At 9,600 rpm and up to 0.0026 N m, a toy-size motor must turn a 22-tooth acetal crown gear of module 0.5 at 2.75 to 1, through a pinion on its knurled 2 mm steel shaft. Measured from the crown's axis, which crosses the motor's at right angles, the shaft ends at 3.2 mm and the crown's face teeth span 5.3 to 6.6 mm; their tips stand 1.75 mm from the motor's axis and the face between them 2.9 mm. The pinion is fitted first and then passes a 6.2 mm hole with the motor, and 80,000 are needed a year.

The ratio asks for 22 / 2.75 = 8 teeth. So few would be badly undercut at 20 degrees, so I shift the profile outward by 0.4 module, which thickens the roots. The tip diameter becomes 5.3 mm: it passes the 6.2 mm hole and stays 0.25 mm off the crown's face.

Nylon is the choice because the crown is acetal, and unlike plastics wear better together. The pinion is injection moulded, with its gate at a tooth root in an end face, away from the flanks.

It is 5 mm long and sits flush with the shaft's end, so it covers the whole width of the crown's teeth with a good length left to grip the shaft. The bore is 1.96 mm, a 0.04 mm press, and the knurl bites further. About 0.6 mm of wall remains under the tooth roots. A small lead-in at one end starts the press straight. The teeth keep their full thickness; backlash is left to the crown.

CAD program (FreeCAD, mm):

```python
"""Motor pinion."""

import math
import FreeCAD as App
import Part
from FreeCAD import Vector

PINION_PRESS = 0.04
LEAD_IN = 0.3
MODULE, PRESSURE_ANGLE = 0.5, 20
SHIFT, PINION_ADDENDUM, DEDENDUM = 0.4, 0.9, 1.25  # pinions are shifted out and their wheels in
PINION_ROOT_R = 0.15
Z_MOTOR = 8
PINION_L = 5  # flush with the shaft's end
ROTOR_SHAFT_D = 2


def polar(radius, angle):
    a = math.radians(angle)
    return Vector(radius * math.cos(a), radius * math.sin(a), 0)


def involute_outline(teeth, shift, addendum, root_r, thinning):
    """Involute teeth with rounded roots, one of them centred on +x."""
    alpha, pitch = math.radians(PRESSURE_ANGLE), MODULE * teeth / 2
    base, tip, root = pitch * math.cos(alpha), pitch + MODULE * (shift + addendum), pitch + MODULE * (shift - DEDENDUM)
    thickness = MODULE * (math.pi / 2 + 2 * shift * math.tan(alpha)) - thinning

    def half_angle(radius):
        roll = math.acos(min(1, base / radius))
        return math.degrees(thickness / (2 * pitch) + math.tan(alpha) - alpha - math.tan(roll) + roll)

    radii = [base + (tip - base) * f for f in (0, 0.15, 0.4, 0.7, 1)]
    foot = half_angle(root)
    centre = root + root_r  # of the root's rounding
    turn = math.degrees(math.asin(root_r / centre))

    def flank(side):
        """Rounding, radial line and involute, from the root to the tip."""
        start = polar(root, side * (foot + turn))
        middle = polar(centre, side * (foot + turn)) + polar(root_r, side * (foot + turn / 2 - 135))
        end = polar(centre * math.cos(math.radians(turn)), side * foot)
        involute = Part.BSplineCurve()
        involute.interpolate([polar(r, side * half_angle(r)) for r in radii])
        return [
            Part.Arc(start, middle, end).toShape(),
            Part.LineSegment(end, polar(base, side * foot)).toShape(),
            involute.toShape(),
        ]

    tip_arc = Part.Arc(polar(tip, -half_angle(tip)), polar(tip, 0), polar(tip, half_angle(tip))).toShape()
    root_arc = Part.Arc(
        polar(root, foot + turn), polar(root, 180 / teeth), polar(root, 360 / teeth - foot - turn)
    ).toShape()
    tooth = flank(-1) + [tip_arc] + flank(1)[::-1] + [root_arc]
    edges = [edge.rotated(Vector(0, 0, 0), Vector(0, 0, 1), k * 360 / teeth) for k in range(teeth) for edge in tooth]
    return Part.Face(Part.Wire(edges))


bore = (ROTOR_SHAFT_D - PINION_PRESS) / 2
# the crown's teeth have all the backlash
outline = involute_outline(Z_MOTOR, SHIFT, PINION_ADDENDUM, PINION_ROOT_R, thinning=0)
pinion = outline.extrude(Vector(0, 0, PINION_L))
pinion = pinion.cut(Part.makeCylinder(bore, PINION_L))
pinion = pinion.cut(Part.makeCone(bore + 0.1, bore, LEAD_IN))

result = pinion
Part.show(result)
```
